Each brush axle of a pool robot, an 8 mm bar, needs holding at its middle, between two roller halves 98 mm across whose ends, open 22 mm across, turn 3.5 mm either side of the middle plane and whose bearings' inner rings begin at 5 mm. From the axle's centre, the tub's end wall (3.5 mm thick at the tub's floor, 2.8 mm just above it and 3.3 mm at the slot's top) has its outer face 59 mm behind, with a slot 3.8 mm wide that is open at the bottom, 31 mm below the axle, and ends 13 mm above it; a floor plate later closes the bottom, there are 3 mm of free depth inside the wall, and the tub arches over the roller through points 50 mm behind and 34 up, and 19 behind and 55 up. Set down dry on one roller, the 10 kg robot puts about 50 N on this point; in water the whole robot weighs only about 4 N. The part serves in both; 60,000 a year.

Only 7 mm is free between the roller halves, and every millimetre there goes unbrushed, so the bracket is a flat web 3.6 mm thick. It is moulded in glass-filled PP, parted in its middle plane, which suits a flat piece with the same features on both sides.

Its foot has a 2 mm flange on each side of the tub's wall, 9.6 mm wide, with 0.1 mm of play outside. Inside, the play is 0.1 mm at the tub's floor, 0.8 mm just above it and 0.3 mm at the top; under the robot's weight the foot bears inside at the floor and outside at the top, where there is 0.1 mm. It slides up the slot, and the floor plate keeps it there, so it needs no screw. The upper edge follows the arch closely, so a hard push from below comes to bear on the tub.

Round the axle the web grows into a boss 9.2 mm long, which leaves 0.4 mm to each bearing ring. Its bore has a 0.5 mm chamfer at each end, so the pressure is 50 / (8 × 8.2) = 0.8 MPa. In the slot the web is 44 mm high: 50 × 59 / (3.6 × 44² / 6) = 2.5 MPa.

The part in CadQuery (millimetres):

```python
"""Centre support. The rear one. Its foot slides up into a slot in the chassis, and the base plate shuts it in.
x runs along the axle, y to the rear and z up, from the ground at the robot's middle; the axle's centre is at y = 172, z = 49, and the tub's wall lies from it toward -y."""

import cadquery as cq

DRAFT = 1
PIVOT_Z = 180
ROLLER_Y, ROLLER_R = 172, 49
AXLE_D = 8
INNER_BEARING_X = 5
END_PLAY = (0.4, 1.2)  # of each roller, inside and outside: the mouldings scatter by 0.5 and grow by 0.4 in the sun
TUB_WALL = 3.5
TUB_Z = 18
TUB_LINE = [(112, 18), (113, 66), (122, 83), (138, 98), (153, 104), (154.7, PIVOT_Z)]  # (y, z) of the end wall, which arches over the roller
SUPPORT_T, SUPPORT_TOP = 3.6, 62


def turned(*profile):
    """A solid of revolution about the roller's axle, from its (x, r) outline."""
    return (
        cq.Workplane("XY", origin=(0, ROLLER_Y, ROLLER_R))
        .polyline(profile)
        .close()
        .revolve(360, (0, 0), (1, 0))
    )


def wall_y(z):
    """The outside of the chassis' end wall, below its arch."""
    return TUB_LINE[0][0] - 0.4 + (TUB_LINE[1][0] - TUB_LINE[0][0] + 0.4) * z / TUB_LINE[1][1]


def foot(a, b):
    return [
        (wall_y(TUB_Z) + a, TUB_Z),
        (wall_y(TUB_Z) + b, TUB_Z),
        (wall_y(SUPPORT_TOP) + b, SUPPORT_TOP),
        (wall_y(SUPPORT_TOP) + a, SUPPORT_TOP),
    ]


inside, boss = -TUB_WALL - 2.1, INNER_BEARING_X - END_PLAY[0]
profile = [
    *foot(inside, 2.1)[:2],
    (ROLLER_Y, ROLLER_R - 12),
    (ROLLER_Y + 11, ROLLER_R + 4),
    (156, 98),
    *[(y + 0.4, z - 0.4) for y, z in TUB_LINE[4:0:-1]],
    (wall_y(SUPPORT_TOP) + 0.3, SUPPORT_TOP),
    foot(inside, 0)[3],
]
support = (
    cq.Workplane("YZ")
    .workplane(offset=-SUPPORT_T / 2)
    .polyline(profile)
    .close()
    .extrude(SUPPORT_T)
    .moveTo(ROLLER_Y, ROLLER_R)
    .circle(12)
    .extrude(SUPPORT_T)
)
for a, b in ((inside, -TUB_WALL - 0.1), (0.1, 2.1)):
    support = support.union(
        cq.Workplane("YZ").polyline(foot(a, b)).close().extrude(4.8, both=True, taper=DRAFT)
    )
support = support.union(turned((-boss, 0), (-boss, 6), (0, 6.2), (boss, 6), (boss, 0)))

# the axle's bore, with a chamfer at each mouth
bore_r, lead_in = (AXLE_D + 0.05) / 2, 0.5
support = support.cut(
    turned(
        (-boss, 0),
        (-boss, bore_r + lead_in),
        (-boss + lead_in, bore_r),
        (boss - lead_in, bore_r),
        (boss, bore_r + lead_in),
        (boss, 0),
    )
)

result = support
```
